- Floating base of a drone's camera mount, held between soft bushings.
- Datum: aircraft centre; x left, y rearward, mm.
- Bushings at (±28.5, -151), (±52.5, -67), (±60, 8.5). Each has a 10 mm neck through the plate, 17 mm gel on both faces and a 21 mm washer on top.
- Tilt mount on top: M4 at (±30.5, -86) and (±30.5, -9), M3 at (±21, -5.5).
- Power socket, 23 mm wide, round (0, -112), held by tape and a cable tie. Its 15.5 x 8 mm plug comes up from below at y = -66.
- Load: 232 N downward on the centre line, anywhere from y = -4 to -91, as the tilt mount can also be fitted turned round.
- 60 a year, low cost, low mass.

The load enters through the mount's four M4 screws and leaves through the bushings. The farthest pair lies 65 mm ahead of the nearest screws, and bends the plate there with about 50 MPa. Routed phenolic laminate, 3 mm thick, bears that and costs little.

The outline gives each bushing an ear whose edge lies about 11 mm from the bushing's centre. That backs the whole gel and washer and leaves 6 mm of laminate round the 10 mm hole. Between the ears the edge draws in to save mass, and the nose is notched between the two front bushings.

A 19 x 14 mm window at y = -66 lets the plug through with its wires. Two windows of 7.5 x 13 mm beside the socket take its tie. All inside corners are rounded for the router's cutter, and the screw holes have normal clearance, 4.5 and 3.4 mm.

The part in build123d (millimetres):

```python
"""Camera plate."""

from build123d import *

SIDES = (1, -1)
CLEAR = {2: 2.4, 3: 3.4, 4: 4.5}  # ISO 273 medium clearance holes
DAMPERS = [(s * x, y) for x, y in ((28.5, -151), (52.5, -67), (60, 8.5)) for s in SIDES]
GEL_NECK = 10
CAMERA_PLATE_T = 3
XT60_PLUG = (15.5, 14, 8)
LEAD_WINDOW_Y = -66
TIE_WINDOW_AT = (31, -108)
TIE_WINDOW = (7.5, 13)
HINGE_Y = -7
CHEEK_X = 25.5
CHEEK_T = 10
POST_HALF = 5
CHEEK_MID = CHEEK_X + CHEEK_T / 2
CHEEK_BOLT = -79
CHEEK_SCREW = -2
BRIDGE_T = 7
BRIDGE_SCREW_X = 21
BRIDGE_AT = POST_HALF - BRIDGE_T / 2


def rounded(corners):
    """A face through corners (x, y) or (x, y, radius)."""
    with BuildSketch() as face:
        Polygon(*[c[:2] for c in corners], align=None)
        for x, y, radius in (c for c in corners if len(c) > 2):
            fillet(face.vertices().sort_by_distance((x, y, 0))[0], radius)
    return face.sketch


def about_y(half):
    """Corners of one side, and their mirror image across the y axis."""
    return half + [(-c[0], *c[1:]) for c in reversed(half)]


def cheek_holes(d):
    return [(s * CHEEK_MID, HINGE_Y + y, d) for s in SIDES for y in (CHEEK_BOLT, CHEEK_SCREW)]


def drilled(outline, openings, holes):
    """A plate's face: its outline less openings and (x, y, diameter) holes."""
    with BuildSketch() as face:
        add(outline)
        for opening in openings:
            add(opening, mode=Mode.SUBTRACT)
        for x, y, d in holes:
            with Locations((x, y)):
                Circle(d / 2, mode=Mode.SUBTRACT)
    return face.sketch


half = [(17, -141, 5), (17, -162, 10), (40, -162, 11), (40, -140, 8), (43.5, -134, 8), (43.5, -82, 10), (63.5, -76, 10), (63.5, -58, 9), (51.5, -50, 14),
        (51.5, -10, 20), (71, 0, 10), (71, 19.5, 10.5), (52, 19.5, 10), (42, 10, 12)]
holes = [(x, y, GEL_NECK) for x, y in DAMPERS] + cheek_holes(CLEAR[4]) + [(s * BRIDGE_SCREW_X, HINGE_Y + BRIDGE_AT, CLEAR[3]) for s in SIDES]
with BuildPart() as plate:
    with BuildSketch():
        add(drilled(rounded(about_y(half)), [], holes))
        with Locations(*[(s * TIE_WINDOW_AT[0], TIE_WINDOW_AT[1]) for s in SIDES]):
            RectangleRounded(*TIE_WINDOW, 1.7, mode=Mode.SUBTRACT)  # for straps and the socket's tie
        with Locations((0, LEAD_WINDOW_Y)):
            RectangleRounded(XT60_PLUG[0] + 3.5, XT60_PLUG[1], 4, mode=Mode.SUBTRACT)
    extrude(amount=CAMERA_PLATE_T)

result = plate.part
```
